At the left wing tip of our drone a removable winglet plugs in on a tube. Design the piece in the wing that receives it, 200 a year.

Datum is the wing's end face on the tube's axis, measured inward. The tube is 11.94 in diameter and reaches 42 in. It has a groove 4 wide, 11 in diameter at its bottom, centred at 34. A set screw M4 × 8 from below must bear in that groove and be reached from outside. A dowel 60 behind the tube keeps the winglet from turning.

Two ribs of 3 mm plywood bound the space, with faces at 3 and 43.5. At the groove the lower skin's outer face is 15.7 under the axis and its inner face 15.1. The upper skin leaves 13 above.

In a gust the winglet is pushed sideways with 37 N, acting 150 above and 130 behind the axis. It is taken off after each day's work and must not rattle.

The gust puts 37 N × 0.198 m = 7.3 N m on the tube. Over 38.9 mm of engagement the peak pressure is 6 × 7,300/(12 × 38.9²) = 2.4 MPa, or about 3 MPa since the groove doesn't bear. Nylon carries that easily. So the block needs length, not a metal lining. I print it from PA12 powder, since a barrel with a boss fitted to a curved skin would be awkward to machine.

The barrel is 16 mm across and fills the space between the ribs, less 0.1 mm of glue at each end. Its bore is reamed to 12 mm, because a printed bore is too rough for 0.06 mm of play. I print it at 11.6 mm, or the reamer might find nothing to cut. The model shows it finished, and `make_tip_block(PRINTED_BORE_D)` gives the shape to print. A 0.5 mm countersink leads the tube in.

The barrel alone is too slim at its ends for their glue, so each has a flange 24 mm across and 2 mm thick. The gust loads each rib with 7,300/40.3 = 181 N, and at the countersunk end a bare barrel's ring of glue would have only 68 mm². That is 2.7 MPa, about what shears off plywood's outer ply. The flange has 320 mm² there, which brings the glue down to 0.6 MPa, and it clears the skins by at least 0.7 mm.

A 9 mm boss runs down through the lower skin and ends flush with it. It holds a brass M4 insert, 6 long, for the set screw. A wider foot, 16 mm across, is bonded to the skin's inside.

The model, in build123d:

```python
"""Left tip block. x runs outward along the wing from its root, y aft and z up; the wing's end face on the tube's axis is at (1020, 989.1, 5.5)."""

import functools
import math
from build123d import *

GLUE = 0.1
WING_WALL = 0.6
PLY = 3
SINK = 1.2  # a skin's nose stands upright this far past the seam, which gives it draft
ROOT_LE = 270
ROOT_TE = 725
WING_SWEEPS = (31.7, 23.7)  # leading and trailing edge
WING_END = 1020
CURVED = 0.74  # share of the chord that is curved; a straight wedge follows
STATIONS = (0, 0, 0.1, 0.3, 0.6, 1)  # control points of a section, as shares of its curved part
WEDGE = 0.096  # slope of each side toward the trailing edge
WING_FOIL = {1: (0.033, 0.075, 0.125, WEDGE), -1: (0.026, 0.030, 0.026, WEDGE)}  # reflexed, 11% thick: three heights and the wedge
WINGLET_PINS = (0.33, 0.55)  # the winglet's tube, here called its joiner, and its dowel, as shares of the chord
WINGLET_JOINER_D = 12
GROOVE_S = 986
TIP_BOSS_D = 9
TIP_FLANGE_D = 24  # at each end of the barrel, for the glue on the ribs
TIP_FLANGE_T = 2
PRINTED_BORE_D = 11.6  # leaves the reamer something to cut
MAIN_S = 245.5
REAR_S = 100
BOOM_S = 271
RIBS = {"inner": REAR_S, "boom inner": MAIN_S, "boom outer": 2 * BOOM_S - MAIN_S, "middle": 530, "outer": 770, "tip inner": 975}
TIP_RIB_S = WING_END - PLY / 2
LEAD_IN = 0.5  # chamfer at the mouth of a seat


def tan(degrees):
    return math.tan(math.radians(degrees))


def bezier(values, t):
    n = len(values) - 1
    return sum(math.comb(n, i) * t**i * (1 - t) ** (n - i) * v for i, v in enumerate(values))


def wing_chord(s):
    """Leading edge and chord at s."""
    le, te = ROOT_LE + s * tan(WING_SWEEPS[0]), ROOT_TE + s * tan(WING_SWEEPS[1])
    return le, te - le


def foil_heights(chord, shape, sink=SINK):
    """Control heights of one side of a section; the last two lead into its wedge."""
    *heights, wedge = shape
    return [-sink, *(chord * h for h in heights), *(chord * wedge * (1 - CURVED * k) for k in STATIONS[-2:])]


def foil_height(chord, shape, share):
    if share >= CURVED:
        return chord * shape[-1] * (1 - share)
    return bezier(foil_heights(chord, shape), math.sqrt(max(share, 0) / CURVED))


def foil(le, chord, shape, sweeps, depth=0.0, first=0.0, past=0.0, sink=SINK):
    """Points (y, height) on one side of a section, depth under its surface. The last one ends the wedge, past behind the trailing edge."""
    ys, zs, points = [le + chord * CURVED * k for k in STATIONS], foil_heights(chord, shape, sink), []
    for i in range(17):
        t = first + (1 - first) * i / 16
        y, z = bezier(ys, t), bezier(zs, t)
        dy, dz = (bezier([b - a for a, b in zip(v, v[1:])], t) for v in (ys, zs))
        ny, nz = -dz / math.hypot(dy, dz), dy / math.hypot(dy, dz)
        lean = tan(sweeps[0]) + (tan(sweeps[1]) - tan(sweeps[0])) * (y - le) / chord
        under = depth * math.hypot(1, lean * ny)
        points.append((y - under * ny, z - under * nz))
    end = le + chord + past
    return [*points, (end, points[-1][1] - shape[-1] * (end - points[-1][0]))]


def smooth(points):
    return Edge.make_spline([Vector(p) for p in points], parameters=list(range(len(points))))


def straight(*points):
    return [Edge.make_line(a, b) for a, b in zip(points, points[1:])]


def half_section(x, points, side):
    """One side of a section at x, closed well beyond the seam."""
    curve = [Vector(x, y, side * z) for y, z in points]
    floor = [Vector(x, p.Y, -side * 8) for p in (curve[-1], curve[0])]
    return Wire([smooth(curve[:-1]), *straight(*curve[-2:], *floor, curve[0])])


@functools.cache
def wing_loft(side, depth):
    """The upper (1) or lower (-1) half of the left wing, depth under its skin."""
    return Solid.make_loft([half_section(s, foil(*wing_chord(s), WING_FOIL[side], WING_SWEEPS, depth, past=20), side) for s in (-10 - depth, WING_END + 10 + depth)], ruled=True)


def wing_inside(s, share):
    """y, and the heights of the lower and upper skin's inner faces there."""
    le, chord = wing_chord(s)
    return le + share * chord, *(side * (foil_height(chord, WING_FOIL[side], share) - WING_WALL) for side in (-1, 1))


DOWN = Rot(180, 0, 0)
LEFTWARD = Rot(0, 90, 0)
STANDING = (Align.CENTER, Align.CENTER, Align.MIN)
HANGING = (Align.CENTER, Align.CENTER, Align.MAX)
WINGLET_PIN_AT = [(y, (low + high) / 2) for y, low, high in (wing_inside(TIP_RIB_S, share) for share in WINGLET_PINS)]
TIP_BOSS_AT = (GROOVE_S, WINGLET_PIN_AT[0][0], wing_inside(GROOVE_S, (WINGLET_PIN_AT[0][0] - wing_chord(GROOVE_S)[0]) / wing_chord(GROOVE_S)[1])[1] - WING_WALL)  # flush with the lower skin


def insert_hole(d, length):
    """Seat of a heat-set insert under the current place, with room for the screw's tip."""
    Cylinder((d + 1) / 2, length, align=(Align.CENTER, Align.CENTER, Align.MAX), mode=Mode.SUBTRACT)
    Cylinder(d / 2 + 0.2, length + 2.5, align=(Align.CENTER, Align.CENTER, Align.MAX), mode=Mode.SUBTRACT)


TIP_BLOCK_SS = (RIBS["tip inner"] + PLY / 2 + GLUE, TIP_RIB_S - PLY / 2 - GLUE)


@functools.cache
def make_tip_block(bore_d=WINGLET_JOINER_D):  # between the last two ribs, lined up on a mandrel while it is bonded: the bore for the winglet's joiner, and a boss for its set screw
    (inner, outer), (y, z) = TIP_BLOCK_SS, WINGLET_PIN_AT[0]
    with BuildPart() as tip:
        with Locations(TIP_BOSS_AT):
            Cylinder(TIP_BOSS_D / 2 + 3.5, 3, align=STANDING)
        add(wing_loft(-1, WING_WALL + GLUE), mode=Mode.INTERSECT)
        with Locations(TIP_BOSS_AT):
            Cylinder(TIP_BOSS_D / 2, z - TIP_BOSS_AT[2], align=STANDING)
        with BuildSketch(Plane.YZ.offset(inner)), Locations((y, z)):
            Circle(WINGLET_JOINER_D / 2 + 2)
        extrude(amount=outer - inner)
        for start in (inner, outer - TIP_FLANGE_T):
            with BuildSketch(Plane.YZ.offset(start)), Locations((y, z)):
                Circle(TIP_FLANGE_D / 2)
            extrude(amount=TIP_FLANGE_T)
        with Locations(Pos(outer, y, z) * LEFTWARD):
            CounterSinkHole(bore_d / 2, WINGLET_JOINER_D / 2 + LEAD_IN, counter_sink_angle=90)
        with Locations(Pos(TIP_BOSS_AT) * DOWN):
            insert_hole(4, 6)
            Cylinder(2.2, z - TIP_BOSS_AT[2], align=HANGING, mode=Mode.SUBTRACT)
    return tip.part


result = make_tip_block()  # as reamed; make_tip_block(PRINTED_BORE_D) is the piece to print
```
